This lid closes the sealed motor box of a pool robot from below, at up to 0.5 bar of outside pressure. Zero is the joint plane, with x and y from the box's centre.

The box's mouth is 76 x 248 mm inside, and its flange 108 x 280 mm. A 3 mm cord lies in the box's groove on a line of 83 x 255 mm and stands 0.7 mm proud. Fourteen 3.5 x 16 mm thread-forming screws go up into the box: at x ±49 with y 0, ±50 and ±100, and at x ±37, y ±135.

A motor's end comes within 2 mm of the joint plane, in the middle. Below, a screen hangs on two 3.5 mm screws at x 0, y ±72, with its upper face 18 mm down. It leaves 110 x 250 mm of room; beyond that length only 8 mm of depth are free. The box is glass-filled PBT. 20,000 a year.

Water pressure pushes the lid onto its cord, so the screws only have to flatten the joint. What matters is that the plate doesn't bow. I take the box's own material, glass-filled PBT, which is stiff and takes up little water.

The plate is 4 mm thick and as large as the flange, with a plain flat face for the cord. Inside there is no room for ribs, so they go underneath: five across at 50 mm, in line with the side screws, and two lengthwise, all 2.4 mm thick and 7 mm deep. One cross rib with its 50 mm of plate carries 2.5 N/mm over some 80 mm. That gives 2,000 N mm and about 21 MPa at the rib's tip, and a bow of about 0.2 mm.

A low rim, 3 mm high, reaches into the mouth with 0.25 mm a side and places the lid while the screws go in. It keeps to the edge, clear of the motor. Two posts reach down 18 mm and take the screen's screws.

The part in CadQuery (millimetres):

```python
"""Box lid. The joint plane, zero in the brief, lies at z = 80 here (BOX_RIM); z points up, into the box."""

import math
import cadquery as cq

DRAFT = 1
FINE_DRAFT = 0.6
PILOT = {2.9: 2.3, 3.5: 2.8, 4.2: 3.3}  # cored holes for thread-forming screws, ISO 7049
CLEAR = {2.9: 3.2, 3: 3.4, 3.5: 3.9, 4: 4.4, 4.2: 4.6}
BOSS = {2.9: 6, 3.5: 7.2, 4.2: 8.4}
BOX_X = 38
BOX_Y = 124
BOX_WALL = 4
BOX_RIM = 80
BOX_FLANGE_X, BOX_FLANGE_Y, BOX_SCREW_X, BOX_SCREW_PITCH, BOX_END_SCREW = 54, 140, 49, 50, (37, 135)
GUARD_FOOT = 60
GUARD_SCREW_Y = 72
SIDES = (-1, 1)
CORNERS = [(a, b) for a in SIDES for b in SIDES]


def lean(length, angle=DRAFT):
    return abs(length) * math.tan(math.radians(angle))


def post(root, tip, d, draft=FINE_DRAFT):
    """A round boss, d across at its tip and thicker toward its root."""
    way = cq.Vector(*tip) - cq.Vector(*root)
    return cq.Solid.makeCone(d / 2 + lean(way.Length, draft), d / 2, way.Length, cq.Vector(*root), way)


def pilot(mouth, floor, screw):
    """A drafted hole in which that screw forms its thread."""
    return post(mouth, floor, PILOT[screw] + 0.1 - 2 * lean(math.dist(mouth, floor), 0.55), 0.55)


def pad(at, w, h, length, r=0, draft=FINE_DRAFT):
    """A block w x h, lying flat at a point, that narrows by its draft along its length."""
    less = lean(length, draft)
    root = cq.Sketch().rect(w, h)
    tip = cq.Sketch().rect(w - 2 * less, h - 2 * less)
    if r:
        root = root.vertices().fillet(r)
        tip = tip.vertices().fillet(r - less)
    return (
        cq.Workplane("XY", origin=at)
        .placeSketch(root, tip.moved(cq.Location(cq.Vector(0, 0, length))))
        .loft(ruled=True)
    )


def box_screws():
    return [(side * BOX_SCREW_X, k * BOX_SCREW_PITCH) for side in SIDES for k in range(-2, 3)] + [(a * BOX_END_SCREW[0], b * BOX_END_SCREW[1]) for a, b in CORNERS]


under = BOX_RIM - BOX_WALL
lid = pad((0, 0, BOX_RIM), 2 * BOX_FLANGE_X, 2 * BOX_FLANGE_Y, -BOX_WALL, 6, DRAFT)
lip = pad((0, 0, BOX_RIM), 2 * BOX_X - 0.5, 2 * BOX_Y - 0.5, 3, 3.8, 4).cut(
    pad((0, 0, BOX_RIM + 3), 2 * BOX_X - 5, 2 * BOX_Y - 5, -3, 1.6, DRAFT)
)
lid = lid.union(lip)
for k in range(-2, 3):
    lid = lid.union(pad((0, k * BOX_SCREW_PITCH, under), 2 * BOX_X + 8, 2.4, -7))
for side in SIDES:
    lid = (
        lid.union(pad((side * BOX_X * 0.6, 0, under), 2.4, 2 * BOX_Y, -7))
        .union(post((0, side * GUARD_SCREW_Y, under), (0, side * GUARD_SCREW_Y, GUARD_FOOT + 2), BOSS[3.5]))
        .cut(pilot((0, side * GUARD_SCREW_Y, GUARD_FOOT + 2), (0, side * GUARD_SCREW_Y, under - 0.5), 3.5))
    )
screw_holes = (
    cq.Workplane("XY", origin=(0, 0, under))
    .pushPoints(box_screws())
    .circle(CLEAR[3.5] / 2)
    .extrude(BOX_WALL)
)

result = lid.cut(screw_holes)
```
